Fine wires enter a crawler's camera mount through a hollow pivot pin. This part closes their room and carries the pin on that side. x runs back along the camera axis, z up, y outward from the middle.

- Mount: flat face at y = 13.1 behind a step at x = 14.5, reaching to x = 67 and from z = -16.5 to 30. Tapped M3 holes at (21, -11), (55, -10), (56, 7.5) and (19, 19.5).
- Gasket: 0.5 mm, pressed to 0.4.
- Pin: 7.97 mm at (41.8, 22.9), in a flanged bush 10.04 mm across and 2.5 mm long, with an 8 × 1.2 O-ring behind it.
- Lift arm: sweeps past at y = 19; the bush's collar is 0.45 mm thick.
- A gas fill valve, M5 with a 5 mm thread, at (30, 3).
- Watertight at 8 m of water.

Between the pressed gasket at y = 13.5 and the passing arm there is room for a 5 mm plate, which leaves 0.5 mm for the bush's collar. That thickness also gives the valve its full 5 mm of thread.

The pin's seat is a 10 mm bore, 4.1 mm deep from outside. The bush fills 2.5 mm and the O-ring has the other 1.6, squeezed about 15% between pin and bore. A 0.9 mm floor with an 8.2 mm hole keeps the ring from being pushed inward.

The four M3 screws are countersunk, since the arm sweeps over the rear two and would strike a raised head. The outline follows the mount's and starts 0.1 mm behind its step.

I choose 6061-T6: it is light on the lift and matches the load. It is milled from plate.

The model, in CadQuery:

```python
"""Carrier cover. Drawn lying flat: x is the brief's x and y is its z.
z = 0 is the face on the gasket (the brief's y = 13.5), and z = -5 the outer face (y = 18.5)."""

import math

import cadquery as cq

CLEARANCE = {1.6: 1.8, 2: 2.4, 2.5: 2.9, 3: 3.4, 4: 4.5, 5: 5.5, 6: 6.6}
PIVOT = cq.Vector(-66, 0, 199)
ARM_LENGTH = 160
ARM_ANGLE = 18
LIFT_HALF = 18.5
REACH = cq.Vector(-math.cos(math.radians(ARM_ANGLE)), 0, math.sin(math.radians(ARM_ANGLE))) * ARM_LENGTH
CARRIER_AT = cq.Vector(-260, 0, 225.5)
CARRIER_PIVOT = PIVOT + REACH - CARRIER_AT
CARRIER_SPLIT = 13.5
CARRIER_STEP = 14.5
CARRIER_SCREWS, CARRIER_VALVE = [(21, -11), (55, -10), (56, 7.5), (19, 19.5)], (30, 3)


def outline(corners, thick):
    """A plate below z = 0 through corners (u, v); a third number rounds that corner."""
    plate = cq.Workplane("XY").polyline([c[:2] for c in corners]).close().extrude(-thick)
    for u, v, radius in (c for c in corners if len(c) > 2):
        plate = plate.edges(cq.selectors.NearestToPointSelector((u, v, -thick / 2))).fillet(radius)
    return plate


def mouths(points):
    """Places for holes in the outer face, which looks along -z and so has its y reversed."""
    return [(x, -y) for x, y in points]


def countersunk(body, points, size):
    """For ISO 10642."""
    return body.pushPoints(points).cskHole(CLEARANCE[size], 2.24 * size, 90)


def pivot_seat(body, points, shaft):
    """For a flanged bush with an O-ring behind it."""
    body = body.pushPoints(points).cskHole(shaft + 2, shaft + 2 + 2 * 0.3, 90, depth=4.1)
    return body.pushPoints(points).hole(shaft + 0.2)


CARRIER = [(0, -16.5), (61, -16.5, 1), (67, 4.5, 2), (46.5, 30, 6), (37, 30, 4), (33, 24.5, 6.5), (13, 24.5, 1), (9, 21, 6.5), (0, 21)]
CARRIER_COVER = [(CARRIER_STEP + 0.1, CARRIER[0][1]), *CARRIER[1:6], (CARRIER_STEP + 0.1, CARRIER[6][1])]

thick = LIFT_HALF - CARRIER_SPLIT
cover = outline(CARRIER_COVER, thick).faces("<Z").workplane(origin=(0, 0, 0))
cover = pivot_seat(cover, mouths([(CARRIER_PIVOT.x, CARRIER_PIVOT.z)]), 8)
cover = countersunk(cover, mouths(CARRIER_SCREWS), 3)
cover = cover.pushPoints(mouths([CARRIER_VALVE])).hole(5)  # tapped M5

result = cover
```
